Design the case that holds a 100 mm motor stator on the back of a robot's gear. Datum: the gear's rear face.

- Gear: a 100 mm spigot, 2 high, and four M3 threads on a 107 mm circle, the first at 20°.
- Stator: steel, 100 mm outside, from 9 to 34. Windings, 95 mm outside, from 3 to 40.
- Shaft bearing, 42 × 7, from 43 to 50. The brake's plate lies at 50 and must press on it.
- Behind: four M3 studs, 6 long, on 107 mm from 45°, and two 4 mm dowels on 96 mm at 70° and 250°.
- Three 2.3 mm motor leads come out at 180°.

The whole drive slides through a 114 mm bore. The stator's peak torque is 12 N m, it runs up to 70 K above assembly temperature, and its heat must reach the gear. 2,000 a year.

The case must hold the stator hot and carry its heat away, so I turn it from aluminium 6061-T6. Outside it is 113.6 mm, which passes the 114 mm bore.

The stator is shrunk into a 99.85 mm bore, +0.02/0. At 70 K warmer, aluminium grows about 11 × 10⁻⁶ × 70 × 100 = 0.08 mm more than the steel. A 99.9 mm bore would keep only 0.02 mm of its 0.1 mm grip at nominal sizes. That is too little: a stator to h7 may be 0.035 mm small, and would come loose when hot. With 99.85 mm, at worst 0.15 − 0.035 − 0.02 − 0.08 = 0.015 mm of grip remains, which presses with about 0.7 MPa; at a friction of 0.1 that holds 0.1 × 0.7 × π × 100 × 25 × 50 = 27,000 N mm, or 27 N m against the peak of 12. The front is opened to 100.05 mm to centre on the gear's spigot and lead the stator in.

The rear floor is 8.5 mm thick. Its 42.02 mm pocket lets the bearing slide in and stand 0.03 mm proud, so the brake's plate clamps it. Long screws pass through 3.4 mm holes in the wall into the gear. The studs get blind threads 7 mm deep, drilled to 8, and the dowels blind holes 7 mm deep. An 8 mm notch through the rear rim takes the three leads side by side.

The part in FreeCAD (millimetres):

```python
"""Large motor case. The gear's rear face lies at z = 67; z runs to the rear, and angles run anticlockwise as seen from there."""

import math
import FreeCAD as App
import Part
from FreeCAD import Vector

PITCH = {2: 0.4, 2.5: 0.45, 3: 0.5, 4: 0.7, 5: 0.8, 6: 1, 8: 1.25}
CLEAR = {2: 2.4, 2.5: 2.9, 3: 3.4, 4: 4.5, 5: 5.5, 6: 6.6, 8: 9}
LEAD = 0.5  # lead-in chamfers and broken edges
SLIDE = 0.02  # seats into which a bearing slides are this much over its outside
NIP = 0.03  # a clamped bearing stands this far out of its pocket
BOND = 0.05  # play of the case's front on the gear's spigot, on the diameter
PRESS = 0.02  # dowel holes are this much under or over size
BEARING_WIDTH, BEARING_SHOULDER = 7, 1.5
WINDING_GAP = 1.5
CASE_FLOOR = 8.5
LEAD_NOTCH = 8
NOTCH_CORNER = 3.2
CASE_M = 3
CASE_SCREW_ANGLE = 20
EDGE = 0.3  # small lead-ins
POST_M, POST_STUD, POST_ANGLE = 3, 6, 45
PLATE_DOWEL, PLATE_DOWEL_DEPTH, PLATE_DOWEL_ANGLE = 4, 7, 70


def circle(diameter, count, first=0):
    """Places on a bolt circle."""
    return [(diameter / 2 * math.cos(a), diameter / 2 * math.sin(a)) for a in (math.radians(first + 360 * k / count) for k in range(count))]


class Size:
    """One size of joint. Its z runs from the next link's face to the cap, its x toward the side branch."""

    def __init__(self, body, gear_end, stator, stack, winding, rim, air_gap, shrink, bearing, post_pcd, case_pcd, brake):
        self.body = body  # gear and motor case: diameter
        self.gear_end = gear_end
        self.stator = stator  # motor: outer diameter, stack, end windings, bare rim, air gap diameter
        self.stack = stack
        self.winding = winding
        self.rim = rim
        self.air_gap = air_gap
        self.shrink = shrink  # the case is this much under the stator, and still grips the smallest one 70 K warmer
        self.bearing = bearing
        self.post_pcd = post_pcd
        self.case_pcd = case_pcd
        self.brake = brake

    stack_start = property(lambda j: j.gear_end + 3 + j.winding)
    stack_end = property(lambda j: j.stack_start + j.stack)
    floor = property(lambda j: j.stack_end + j.winding + WINDING_GAP)
    case_end = property(lambda j: j.floor + CASE_FLOOR)
    rear_bearing = property(lambda j: j.case_end - BEARING_WIDTH + NIP)
    dowel_foot = property(lambda j: j.case_end - PLATE_DOWEL_DEPTH)
    case_screws = property(lambda j: circle(j.case_pcd, 4, CASE_SCREW_ANGLE))
    posts = property(lambda j: circle(j.post_pcd, 4, POST_ANGLE))
    plate_dowels = property(lambda j: circle(j.brake + PLATE_DOWEL + 2, 2, PLATE_DOWEL_ANGLE))


LARGE = Size(body=114, gear_end=67, stator=100, stack=25, winding=6, rim=2.5, air_gap=75, shrink=0.15,
             bearing=42, post_pcd=107, case_pcd=107, brake=90)


def chamfered(corners):
    """Corners (r, z) of a half section; (r, z, c) is broken by c."""
    points = []
    for k, corner in enumerate(corners):
        if len(corner) == 2:
            points.append(corner)
            continue
        for other in (corners[k - 1], corners[(k + 1) % len(corners)]):
            part = corner[2] / math.dist(corner[:2], other[:2])
            points.append(tuple(a + (b - a) * part for a, b in zip(corner[:2], other)))
    return points


def half_section(corners):
    """The face of a half section, to revolve about Z."""
    points = [Vector(r, 0, z) for r, z in chamfered(corners)]
    return Part.Face(Part.makePolygon(points + points[:1]))


def holes(shape, places, d, z0, z1):
    """Cuts round holes from z0 to z1."""
    return shape.cut([Part.makeCylinder(d / 2, abs(z1 - z0), Vector(x, y, min(z0, z1))) for x, y in places])


def blind_threads(shape, places, m, z0, z1):
    """Cuts threads from z0 to z1, drilled two pitches deeper."""
    shape = holes(shape, places, m, z0, z1)
    return holes(shape, places, m - PITCH[m], z1, z1 + math.copysign(2 * PITCH[m], z1 - z0))


def case_section(j):
    """The stator is shrunk in; the brake's counter plate clamps the rear bearing against its shoulder."""
    pilot, bore, room, outside = (j.stator + BOND) / 2, (j.stator - j.shrink) / 2, (j.stator - j.rim) / 2, j.body / 2 - 0.2
    pocket, shoulder = (j.bearing + SLIDE) / 2, j.bearing / 2 - BEARING_SHOULDER
    return [(pilot, j.gear_end, LEAD), (outside, j.gear_end, LEAD), (outside, j.case_end, LEAD), (pocket, j.case_end, EDGE), (pocket, j.rear_bearing), (shoulder, j.rear_bearing),
            (shoulder, j.floor), (room, j.floor), (room, j.stack_end), (bore, j.stack_end), (bore, j.stack_start), (pilot, j.stack_start - 1)]


def lead_notch(j):
    """Inner radius and floor of the notch by which the motor's leads leave the case."""
    return j.air_gap / 2 + 1, j.stack_end + j.winding


j = LARGE

case = half_section(case_section(j)).revolve(Vector(0, 0, 0), Vector(0, 0, 1), 360)
case = holes(case, j.case_screws, CLEAR[CASE_M], j.gear_end, j.case_end)
case = blind_threads(case, j.posts, POST_M, j.case_end, j.case_end - POST_STUD - 1)
case = holes(case, j.plate_dowels, PLATE_DOWEL - PRESS, j.dowel_foot, j.case_end)

notch_radius, notch_floor = lead_notch(j)
notch = Part.makeBox(j.body / 2, LEAD_NOTCH, CASE_FLOOR + 3, Vector(-notch_radius - j.body / 2, -LEAD_NOTCH / 2, notch_floor))
upright = [e for e in notch.Edges if e.BoundBox.ZLength > CASE_FLOOR]
notch = notch.makeFillet(NOTCH_CORNER, upright)
case = case.cut(notch)

result = case
Part.show(result)
```
